Two service props under a lifting table are swung up together by this shaft, which lies level, 83 mm above the floor, and is turned by a 400 mm hand lever behind the rear fence. From the inner face of the table's front base tube, the props, 30 mm wide, sit at 15.5 and 1,694.5 mm, the rear base tube lies from 1,710 to 1,770 mm, and the lever, 8 mm thick, is centred at 2,025 mm; the front tube has a 4 mm wall that may be bored, with 52 mm of free space behind it. Each prop needs 22 N m to leave its rest and later presses down with up to 14.3 kN, and 40 shafts are needed a year.

The shaft must carry the props' load beside the base tubes and turn the far prop along with the near one. Plain 30 mm round bar of S235 does both, sawn to 2,065 mm, with no steps or holes; props and lever are welded to it.

The front prop's middle is 17.5 mm from the middle of the tube wall that bears the shaft, so 14.3 kN gives 250 N m and 94 MPa. Twist is small too: 22 N m over the 1,679 mm between the props turns the bar 0.33°, so both rise together. Lifting both takes 44 N m, or 110 N at the lever.

The front end reaches 30 mm past the tube's inner face, into the hollow, so it can't slip out of the 4 mm wall. The rear end stands 6 mm out of the lever, which leaves room for a fillet weld.

The model, in CadQuery:

```python
"""Prop shaft, drawn along Y about its own axis. The inner face of the front base tube is at Y = 145."""

import cadquery as cq

PLATE_T = 10
BASE_TUBE = (60, 160, 4)
BASE_Y = 85
PROP_SHAFT = {"type": "round", "d": 30}
HANDLE_Y = 2170

start = BASE_Y + BASE_TUBE[0] / 2

result = (
    cq.Workplane("ZX", origin=(0, start, 0))
    .circle(PROP_SHAFT["d"] / 2)
    .extrude(HANDLE_Y + PLATE_T - start)
)
```
